- Bottom of a robot arm's tubular foot. It carries the whole arm and a circuit board.
- Datum: centre of the underside, z up.
- Below: a 45 mm square plinth. Four M5 screws at (±12, ±12) are driven from above; two 4 mm pins at (0, ±17) stand 6 proud.
- Around: the foot's tube, bore 65.06 and 72 outside, ends at z = 22. Four radial M3 screws hold it at z = 28, at 45 degrees to the axes.
- Above: a round board 62 across, on spacers, with four M2.5 screws on a 54 mm circle, on the axes.
- The arm tips it with up to 35 Nm.
- Outdoors and in full view. 3 a year.

Nearly every face is round, so the base is turned from 6061 bar and then drilled. A 65 mm spigot, 12 high, fits the tube with 0.06 of play, and the tube's end comes down to the shoulder at 22.

The plinth's screws go in from above, so a 44 mm pocket takes their heads. At a radius of 17 mm, an 8.5 mm head just fits inside it. The floor stays 12 thick, because 35 Nm pulls with about 460 N on each far screw, and because the pin holes go 7 deep from below.

The wall round the pocket is 10.5 mm. It takes the radial M3 threads from outside and the board's M2.5 threads from the top; they lie 45 degrees apart and don't meet. Outside, the base flares from 58 mm at the plinth, over a 2 mm chamfer, to 71 under the tube. A 16 mm hole passes through the centre.

CAD program (build123d, mm):

```python
"""Foot base."""

import math
from typing import NamedTuple
from build123d import *

PIN = (4, 12)
PLINTH_PINS = (-17, 17)
PLINTH_FIX = 24
BASE_H, BASE_D, BASE_SPIGOT, BASE_TOP, BASE_FLOOR, BASE_POCKET = 22, 70, 65, 34, 12, 44
FOOT_BOARD_PCD = 54
PITCH = {2: 0.4, 2.5: 0.45, 3: 0.5, 4: 0.7, 5: 0.8, 6: 1, 6.35: 1.27, 8: 1.25, 12: 1, 22: 1, 24: 0.5, 28: 0.5}  # fine from M12 on
CORE = {2: 1.6, 2.5: 2.05, 3: 2.5, 4: 3.3, 5: 4.2, 6: 5, 6.35: 5.1, 8: 6.8, 12: 11}
CLEAR = {2: 2.4, 2.5: 2.9, 3: 3.4, 4: 4.5, 5: 5.5, 6: 6.6, 8: 9}
SLIP_FIT = 0.02  # play of the plinth's pins in their holes
Z = Vector(0, 0, 1)
CUT, SIDES = Mode.SUBTRACT, (-1, 1)


def sin(a):
    return math.sin(math.radians(a))


def cos(a):
    return math.cos(math.radians(a))


def circle(d, count, start=0):
    return [(d / 2 * cos(start + 360 * k / count), d / 2 * sin(start + 360 * k / count)) for k in range(count)]


def corners(length, width):
    return [(i * length / 2, j * width / 2) for i in SIDES for j in SIDES]


def facing(at, z_dir, x_dir=None):
    return Location(Plane(origin=at, x_dir=x_dir, z_dir=z_dir))


def broken(profile):
    """The corners of a profile; one with a third number is chamfered by so much."""
    out = []
    for k, p in enumerate(profile):
        if len(p) == 2:
            out.append(tuple(p))
            continue
        for q in (profile[k - 1], profile[(k + 1) % len(profile)]):
            share = p[2] / math.dist(p[:2], q[:2])
            out.append((p[0] + (q[0] - p[0]) * share, p[1] + (q[1] - p[1]) * share))
    return out


def outline(points, plane=Plane.XY):
    """A face in that plane; a corner with a third number is rounded by so much."""
    with BuildSketch() as sketch:
        with BuildLine():
            Polyline(*[p[:2] for p in points], close=True)
        make_face()
        for p in points:
            if len(p) == 3:
                fillet(sketch.vertices().sort_by_distance((*p[:2], 0))[0], p[2])
    return sketch.face().moved(Location(plane))


def spun(profile, mode=Mode.ADD):
    """Revolves a profile of (radius, z) about z."""
    revolve(outline(broken(profile), Plane.XZ), Axis.Z, mode=mode)


class Bore(NamedTuple):
    at: tuple
    along: Vector
    d: float
    depth: float
    thread: bool = False
    blind: bool = False
    sink: float = 0

    @property
    def drilled(self):
        """How deep the tap drill's full diameter goes."""
        return round(self.depth + 1.6 * PITCH[self.d], 1)


def tapped(at, along, size, depth, blind=True):
    return Bore(tuple(at), along, size, depth, True, blind)


def drill(bores):
    """Cuts plain, countersunk and tapped holes; a blind one ends in the drill's point."""
    tools = []
    for b in bores:
        r = b.d / 2
        mouth = [(0, 0.5), (b.sink / 2, 0.5), (b.sink / 2, 0), (r, r - b.sink / 2)] if b.sink else [(0, 0), (r, 0)]
        end = [(0, -b.depth - 0.3 * b.d * b.blind)]
        if b.blind and b.thread:
            end = [(CORE[b.d] / 2, -b.depth), (CORE[b.d] / 2, -b.drilled), (0, -b.drilled - 0.3 * CORE[b.d])]
        section = Face(Wire.make_polygon([(x, 0, z) for x, z in mouth + [(r, -b.depth)] + end]))
        tools.append(Solid.revolve(section, 360, Axis.Z).moved(facing(b.at, -b.along)))
    add(tools, mode=CUT)


def pin_holes(points, along, play):
    """Reamed holes for one half of a locating pin each."""
    return [Bore(tuple(p), along, PIN[0] + play, PIN[1] / 2 + 1, blind=True) for p in points]


FOOT_BOARD_HOLES = [(u, v, 2.7) for u, v in circle(FOOT_BOARD_PCD, 4)]
BASE = [(8, 0), (31, 0, 2), (BASE_D / 2, 12), (BASE_D / 2 + 0.5, BASE_H), (BASE_SPIGOT / 2, BASE_H), (BASE_SPIGOT / 2, BASE_TOP, 0.5), (BASE_POCKET / 2, BASE_TOP, 0.5), (BASE_POCKET / 2, BASE_FLOOR), (8, BASE_FLOOR)]
BASE_WAYS = [Vector(x, y, 0) for x, y in circle(2, 4, 45)]
BASE_SCREW_Z = 28
BASE_BORES = [Bore((u, v, BASE_FLOOR), -Z, CLEAR[5], BASE_FLOOR) for u, v in corners(PLINTH_FIX, PLINTH_FIX)]
BASE_BORES += [tapped(way * (BASE_SPIGOT / 2) + Z * BASE_SCREW_Z, -way, 3, 5.5) for way in BASE_WAYS] + [tapped((u, v, BASE_TOP), -Z, 2.5, 6) for u, v, _ in FOOT_BOARD_HOLES]
BASE_PINS = pin_holes([(0, y, 0) for y in PLINTH_PINS], Z, SLIP_FIT)
profile = BASE
bores = BASE_BORES + BASE_PINS

with BuildPart() as part:
    spun(profile)
    if bores:
        drill(bores)

result = part.part
```
